This is the lower half of a round sand container on a street-performance cart. A domed upper half of 300 mm outside diameter joins it at the rim. Below, on the same axis, a neck with a 53.8 mm spigot enters it and leads the sand away, and a supporting cup 82 mm across lies against the underside. The two halves together carry 10 kg of dry sand, which rests at about 33°, and this half should hold at least 3 litres. To keep the container low, the rim may stand no more than 100 mm above the cup. A bystander may push the rim sideways with 100 N. The audience sees it from close by; one is made each year.

A round, thin, visible shell in a quantity of one suits metal spinning: the mandrel is a simple turning, and 2 mm 5052 aluminium forms well, welds and polishes.

The profile is three arcs that run into each other, with inside radii of 48, 240 and 60 mm. They lead from an upright rim to a flat floor about 81 mm across, which the cup supports. The inside is 79 mm deep and holds about 3.7 litres. A 54 mm hole takes the neck's spigot with 0.2 mm of play for welding.

The low height has a price: much of the wall is flatter than 33°, so about 1.5 litres stay behind unless the bowl is shaken.

A 100 N push at the rim gives 8 N m at the floor. Round the cup's 82 mm edge that is 1.5 N per mm of weld, so the wide cup matters more than a thicker sheet would.

The model, in build123d:

```python
"""Hopper bowl."""

from math import cos, radians, sin
from build123d import *

HOPPER_R, HOPPER_T = 150, 2
BOWL_ARCS = ((48, 52), (240, 19), (60, 19))
THROAT = 54


def turned(outer, inner=(), mode=Mode.ADD):
    """Revolves an outside and a bore, each (r, z) with z rising; a third number is the radius of the arc that leads there."""
    points = [*outer, *(inner[::-1] if inner else [(0, outer[-1][1]), (0, outer[0][1])])]
    with BuildSketch(Plane.XZ) as section:
        with BuildLine():
            for a, b in zip(points, points[1:] + points[:1]):
                if len(b) == 3:
                    RadiusArc(a[:2], b[:2], -b[2])
                elif a[:2] != b:
                    Line(a[:2], b)
        make_face()
    revolve(section.sketch, Axis.Z, mode=mode)


def rod(d, z0, z1, mode=Mode.ADD, at=(0, 0)):
    with Locations((*at, (z0 + z1) / 2)):
        Cylinder(d / 2, abs(z1 - z0), mode=mode)


def meridian(arcs, wall=0.0, steps=1):
    """Points (r, z) of a spun shell from its flat bottom, whose inside is z = 0, up to its rim; wall moves them outward."""
    r, z, slope, points = HOPPER_R - HOPPER_T + wall, 0, 0, []
    for radius, angle in arcs:
        for _ in range(steps):
            points.append((r, z, radius + wall))
            a, b = radians(slope), radians(slope := slope + angle / steps)
            r, z = r - (radius + wall) * (cos(a) - cos(b)), z - (radius + wall) * (sin(b) - sin(a))
    return [(r, -wall)] + [(x, y - z - wall, radius) for x, y, radius in points[::-1]]


arcs = BOWL_ARCS
hole_d = THROAT

inside, outside = meridian(arcs), meridian(arcs, HOPPER_T)
with BuildPart() as p:
    turned(outside)
    turned(inside, mode=Mode.SUBTRACT)
    rod(hole_d, -HOPPER_T, 0, Mode.SUBTRACT)

result = p.part
```
